- Closes the top of the right tail fin of an unmanned aircraft, ahead of the rudder.
- Datum: the boom's axis for height z; y aft from the nose, in mm. The fin leans outward by 16°.
- It meets the fin's flat top at z 170. There the fin's outline starts at y 2363 and is 17.4 thick.
- The line runs on straight to z 210, where it starts at y 2408 and is 13 thick.
- In the fin's top is a round-ended slot, 30.2 x 9.2, centred at y 2398, through a 1.2 wall.
- Behind it the rudder turns ±25° about a line swept back 25°. That line passes y 2434 at z 170. The rudder's round nose has a radius of 8.7 there and 6.5 at the top.
- Air load is a few newtons; knocks in handling are worse.
- Sun and dust, painted. 60 a year.

The cap leans, sweeps and thins at once, and has a hollow rear face round the rudder. At 60 a year a mould for such a small piece would not pay, so it is sintered in PA12 nylon, which also takes knocks.

It is a hollow shell with 1.2 mm walls. The rear follows the rudder's nose with a gap of 0.7 mm, so the rudder turns freely without a wide slot for the air. This hollow thins the two sides toward their rear edges, so they end early, where they are still 1.5 mm thick at the foot and 1 mm at the top. Carried on 1 to 1.4 mm further back, they would be down to 0.5 mm at the foot and 0.2 mm at the top, where sintering needs about 0.7 mm; they would come out ragged and chip. At the joint the fin's own sides do reach 1.4 mm further back, and are as thin as 0.5 mm; the fin's designer is asked to end them on the cap's line.

A spigot of 30 x 9 mm reaches 4 mm down into the fin's slot. With 0.1 mm all round for glue, it sets the cap in both directions and keeps it from turning. The spigot is itself a tube, open into the cap, so the loose powder comes out through it. Once glued, the opening is hidden in the fin.

CAD program (CadQuery, mm):

```python
"""Right fin cap."""

import math
import cadquery as cq

PRINT_WALL = 1.2
FIN_CANT, HINGE_SWEEP = 16, 25
FIN_HINGE_Y = 2352  # where the rudder's hinge line meets the boom's axis
FIN_ROWS = [(-24, 2204, 2402, 24), (0, 2178, 2400, 25), (102, 2287, 2443, 25), (210, 2408, 2488, 13)]  # above the boom, leading edge, trailing edge, thickness
FIN_CAP_Z, FIN_CAP_SPIGOT_Y = 170, 2398  # the tip is printed apart
RUDDER_START = 44
RUDDER_CHORD = (42, 31)
RUDDER_GAP = 0.7
AFT = cq.Vector(0, 1, 0)


def sin(degrees):
    return math.sin(math.radians(degrees))


def cos(degrees):
    return math.cos(math.radians(degrees))


def tan(degrees):
    return math.tan(math.radians(degrees))


RUDDER_END = FIN_ROWS[-1][0] / cos(FIN_CANT) / cos(HINGE_SWEEP)  # along the hinge line, to the tip
FIN_NORMAL, FIN_UP = cq.Vector(cos(FIN_CANT), 0, -sin(FIN_CANT)), cq.Vector(sin(FIN_CANT), 0, cos(FIN_CANT))
HINGE_WAY = FIN_UP * cos(HINGE_SWEEP) + AFT * sin(HINGE_SWEEP)
HINGE_PLANE = cq.Plane(origin=(0, FIN_HINGE_Y, 0), xDir=FIN_NORMAL, normal=HINGE_WAY)  # x outboard, y toward the trailing edge, z up the hinge line
RUDDER_KINK = FIN_ROWS[2][0] / cos(FIN_CANT) / cos(HINGE_SWEEP)
FIN_HALF = FIN_ROWS[1][3] / 2
FIN_CAP_SEAT, FIN_CAP_SPIGOT = (FIN_CAP_Z * tan(FIN_CANT), FIN_CAP_SPIGOT_Y, FIN_CAP_Z), (30, 9)


def fin_section(z, front, back, thickness, inset=0.0):
    """Round nose, flat sides and a wedge behind the hinge line, level at z."""
    half, nose = thickness / 2 / cos(FIN_CANT) - inset, 0.7 * thickness
    knee = FIN_HINGE_Y + z / cos(FIN_CANT) * tan(HINGE_SWEEP)
    end = back - inset * 1.1 * (back - knee) / (thickness / 2)
    tip, shoulder, edge = front + 1.5 * inset, front + nose, 0.6
    pole = (4 * tip - shoulder) / 3
    return (
        cq.Workplane("XY", origin=(z * tan(FIN_CANT), 0, z))
        .bezier([(-half, shoulder), (-half, pole), (half, pole), (half, shoulder)])
        .lineTo(half, knee)
        .lineTo(edge, end)
        .lineTo(-edge, end)
        .lineTo(-half, knee)
        .close()
        .val()
    )


def fin_blade(rows, inset=0.0):
    return cq.Workplane(obj=cq.Solid.makeLoft([fin_section(*row, inset) for row in rows], True))


def between(a, b, z):
    return tuple(p + (q - p) * (z - a[0]) / (b[0] - a[0]) for p, q in zip(a, b))


def rudder_radius(h):
    """Nose radius at h along the hinge line."""
    return FIN_HALF + (FIN_ROWS[-1][3] / 2 - FIN_HALF) * max(h - RUDDER_KINK, 0) / (RUDDER_END - RUDDER_KINK)


def rudder_room(more=0.0):
    """What the rudder sweeps, about the hinge line."""
    wires = []
    for h in (RUDDER_START - RUDDER_GAP - more, RUDDER_KINK, RUDDER_END + 20):
        radius = rudder_radius(h) + RUDDER_GAP + more
        x, y = radius * cos(42), -radius * sin(42)  # the sides end here, while they are still 1 thick
        wires.append(
            cq.Workplane(HINGE_PLANE)
            .workplane(offset=h)
            .moveTo(x, y)
            .threePointArc((0, -radius), (-x, y))
            .lineTo(-30, y)
            .lineTo(-30, 80)
            .lineTo(30, 80)
            .lineTo(30, y)
            .close()
            .val()
        )
    return cq.Workplane(obj=cq.Solid.makeLoft(wires, True))


def make_left_fin_cap():
    def rows(inset):
        return [between(*FIN_ROWS[2:], z) for z in (FIN_CAP_Z + inset, FIN_ROWS[3][0] - inset)]

    room = fin_blade(rows(PRINT_WALL), PRINT_WALL).cut(rudder_room(PRINT_WALL))
    spigot = cq.Workplane("XY", origin=FIN_CAP_SEAT).slot2D(*FIN_CAP_SPIGOT, 90).extrude(-4)
    bore = (
        cq.Workplane("XY", origin=FIN_CAP_SEAT)
        .slot2D(*(size - 2 * PRINT_WALL for size in FIN_CAP_SPIGOT), 90)
        .extrude(4, both=True)
    )
    return (
        fin_blade(rows(0))
        .cut(room)
        .cut(rudder_room())
        .union(spigot)
        .cut(bore)  # lets the powder out
    )


result = make_left_fin_cap().mirror("YZ")
```
